The back frame of a wearable walking machine has two upright rails. Something must join them at the top, and carry the eye by which the machine is hung up when nobody wears it.

- The rails' inner faces are 150 mm apart. They are 49 mm deep and 10 mm thick, and can be drilled from outside. Sheet panels close the frame in front and behind.
- The eye has an M6 thread and belongs in the middle. The machine weighs 30 kg; count double for a jerk, which makes 590 N.
- A push button of 16 mm diameter stands 32 mm to the right of the middle. Its body reaches 6 mm below the rails' top ends, and its wires go down into the frame.
- A plastic cap covers the top, and is fixed 54 mm to each side of the middle.
- 100 a year; every gram is worn on the back.

The bar is a short beam with its load in the middle. It is milled from 6061 flat bar, 150 x 49 x 10 mm, and fills the space between rails and panels.

The push button needs a way through, so there is a window of 33 x 37 mm on its side. The same window on the other side saves weight. Next to each window only two strips of 6 mm are left. Where they become that narrow, half the load has a lever of 56.5 mm: 295 x 56.5 = 16.7 N m. On a section modulus of 200 mm3 this makes 83 MPa, against about 275 at yield.

The middle stays solid and gives the eye's M6 thread the full 10 mm. Two M4 threads take the cap.

Each end has two M4 threads, 25 mm apart, for screws through the rails. Two screws at each end keep the bar from turning about its length.

The part in FreeCAD (millimetres):

```python
"""Top bar. x runs forward, from a zero 115 mm in front of the bar; y runs to the left from its middle;
z runs up from its underside, so that the rails' top ends lie at z = 10.
With top = False the same program makes the frame's bottom bar, which has ports for cables and carries a resistor."""

import FreeCAD as App
import Part
from FreeCAD import Vector

PITCH = {2.5: 0.45, 3: 0.5, 4: 0.7, 5: 0.8, 6: 1, 8: 1.25, 10: 1.5}
FRAME_X = (-164, -115)
FRAME_Y = (75, 85)
BAR_T = 10
FRAME_MID = sum(FRAME_X) / 2
BAR_SCREWS, PORT_D = (FRAME_X[0] + 17, FRAME_X[1] - 7), 18
DRIVE_Y = 37
RESISTOR_AT, RESISTOR_SCREWS = (-148.5, 0), [(-10.7, -19.85), (10.7, 19.85)]  # bottom bar only: the holes of a 50 W aluminium-housed resistor
TOP_CAP_SCREWS = [(FRAME_MID, -54), (FRAME_MID, 54)]


def block(x0, x1, y0, y1, z0, z1, r=0):
    """Box between two levels, with its upright edges rounded."""
    box = Part.makeBox(x1 - x0, abs(y1 - y0), z1 - z0, Vector(x0, min(y0, y1), z0))
    if r:
        box = box.makeFillet(r, [e for e in box.Edges if e.BoundBox.ZLength > (z1 - z0) / 2])
    return box


def drill(spots, d):
    """Holes through the bar's thickness."""
    return [Part.makeCylinder(d / 2, BAR_T, Vector(x, y, 0)) for x, y in spots]


def tap(spots, m, depth, direction):
    """Blind threads, with their core holes two pitches deeper."""
    core = round(m - PITCH[m], 1)
    holes = []
    for p in spots:
        holes.append(Part.makeCylinder(m / 2, depth, p, direction))
        holes.append(Part.makeCylinder(core / 2, depth + 2 * PITCH[m], p, direction))
    return holes


PORT_X = -130
top = True

(back, front), half = FRAME_X, FRAME_Y[0]
bar = block(back, front, -half, half, 0, BAR_T)
cuts = []
for side in (-1, 1):
    screws = [Vector(x, side * half, BAR_T / 2 + (-1 if top else 1)) for x in BAR_SCREWS]
    cuts += tap(screws, 4, 7.5, Vector(0, -side, 0))
if top:
    cuts += [block(back + 6, front - 6, side * 12, side * 45, 0, BAR_T, 6.5) for side in (-1, 1)]
    cuts += drill([(FRAME_MID, 0)], 6)
    cuts += drill(TOP_CAP_SCREWS, 4)
else:
    for side in (-1, 1):  # the ports are open to the front, so that a harness goes in with its plugs on
        cuts += drill([(PORT_X, side * DRIVE_Y)], PORT_D)
        cuts.append(block(PORT_X, front, side * DRIVE_Y - 7, side * DRIVE_Y + 7, 0, BAR_T))
        cuts.append(block(back + 5, front - 5, side * 50, side * 64, 1.5, BAR_T, 6.5))
    cuts.append(block(front - 17, front - 3, -24, 24, 1.5, BAR_T, 6.5))
    cuts += tap([Vector(RESISTOR_AT[0] + x, y, BAR_T) for x, y in RESISTOR_SCREWS], 3, 7, Vector(0, 0, -1))

result = bar.cut(cuts).removeSplitter()
Part.show(result)
```
